Rain falls straight on the top of this camera head, and technicians open it to reach the drives inside. The part closes the top. Sizes are from the head's pan axis, x forward.

- Rim below: 150 x 156 mm outside, centred on x -12, with rounded corners. Two bosses, 120 mm wide and centred on x -22, reach out to y ±84.
- Seal: 1.5 mm soft foam on the rim, with a 140 x 146 mm opening. Four spacers hold the closed gap at 1 mm.
- Threads in the rim: M4 at x -22 ±42, y ±78, inside the spacers.
- The foam must stay squeezed by a quarter or more between the screws.
- Camera enclosures turn past at y ±94.
- The head should be light.
- 100 a year.

Four screws have to squeeze foam all round a rim. The longest gap between them is 156 mm, and at the front the rim runs out 43 mm ahead of the screws. If the lid bows by more than 0.125 mm there, the foam drops below a quarter. So I want thickness, not a bent sheet: 8 mm 6061 plate, milled.

Over the opening I take 3 mm out from below. That saves about 0.16 kg and leaves 5 mm, while the edge that presses on the foam keeps its full 8 mm. The bow is still to be tested.

The outline follows rim and bosses, about 150 x 168 mm with cut-back corners, and stays 10 mm clear of the passing enclosures. The M4 heads sink 4.5 mm into counterbores, with 3.5 mm of metal below them. A 1 mm chamfer runs round the top; tumbling breaks the other edges before powder coating.

The model, in FreeCAD:

```python
"""Head lid. The origin lies on the pan axis at floor level, 824 mm below the lid's underside."""

import math
import FreeCAD as App
import Part
from FreeCAD import Vector

TILT_BACK = 22
TILT_Z = 758
CAST_DRAFT = 1
BODY_X = -12
BODY_L = 144
BODY_W = 150
BODY_LOW = 664
BODY_TOP = TILT_Z + 65
BODY_CORNER = 24
PAD_D = 118
PAD_Y = 84
HEAD_LID_T = 8
HEAD_LID_POCKET = 3
FLAT_GASKET = 1
CLEAR = {2.5: 2.9, 3: 3.4, 4: 4.5, 5: 5.5, 6: 6.6, 6.35: 7, 8: 9}
COUNTERBORE = {3: 6.5, 4: 8, 5: 10, 6: 11, 8: 15}
SIDES = (1, -1)


def tan(degrees):
    return math.tan(math.radians(degrees))


def four(x, y):
    return [(x, y), (-x, y), (-x, -y), (x, -y)]


def outline(points, z):
    """A face through corner points at height z. The third number of a point rounds that corner."""
    spots, corners, edges = [Vector(x, y, z) for x, y, size in points], [], []
    for k, here in enumerate(spots):
        back, on = (spots[k - 1] - here).normalize(), (spots[(k + 1) % len(spots)] - here).normalize()
        size, half = points[k][2], back.getAngle(on) / 2
        cut = size / math.tan(half)
        middle = here + (back + on).normalize() * (size / math.sin(half) - size)
        corners.append((here + back * cut, middle, here + on * cut))
    for k, (start, middle, end) in enumerate(corners):
        edges.append(Part.LineSegment(corners[k - 1][2], start).toShape())
        edges.append(Part.Arc(start, middle, end).toShape())
    return Part.Face(Part.Wire(edges))


def pattern(place, spots):
    """Places of holes or screws on a level plane."""
    return [place + Vector(x, y, 0) for x, y in spots]


def raised(places, by):
    return [place + Vector(0, 0, by) for place in places]


def holes(places, d, depth, start=0):
    return [Part.makeCylinder(d / 2, depth, place) for place in raised(places, -start - depth)]


def counterbored(places, d, depth, above):
    return holes(places, CLEAR[d], depth) + holes(places, COUNTERBORE[d], above, -above)


HEAD_SPACER_PLACES = pattern(Vector(-TILT_BACK, 0, BODY_TOP), four(42, PAD_Y - 6))
HEAD_LID_SCREWS = raised(HEAD_SPACER_PLACES, FLAT_GASKET + 3.5)


def head_lid_plan(z):
    end, pad = BODY_L / 2 + tan(CAST_DRAFT) * (BODY_TOP - BODY_LOW), PAD_D / 2 + 4
    halves = [[(side * pad - TILT_BACK, -side * PAD_Y, 10), (BODY_X + side * end, side * (18 - PAD_Y), 25), (BODY_X + side * end, side * (PAD_Y - 18), 25), (side * pad - TILT_BACK, side * PAD_Y, 10)] for side in SIDES]
    return outline(halves[0] + halves[1], z)


def head_opening(z):
    corners = four((BODY_L - 4) / 2, (BODY_W - 4) / 2)
    return outline([(BODY_X + x, y, BODY_CORNER - 2) for x, y in corners], z)


lid = head_lid_plan(BODY_TOP + FLAT_GASKET).extrude(Vector(0, 0, HEAD_LID_T))
top = BODY_TOP + FLAT_GASKET + HEAD_LID_T
lid = lid.makeChamfer(1, [e for e in lid.Edges if e.CenterOfMass.z > top - 0.01])
lid = lid.cut(head_opening(BODY_TOP + FLAT_GASKET).extrude(Vector(0, 0, HEAD_LID_POCKET)))
lid = lid.cut(counterbored(HEAD_LID_SCREWS, 4, 4, 5))

result = lid
Part.show(result)
```
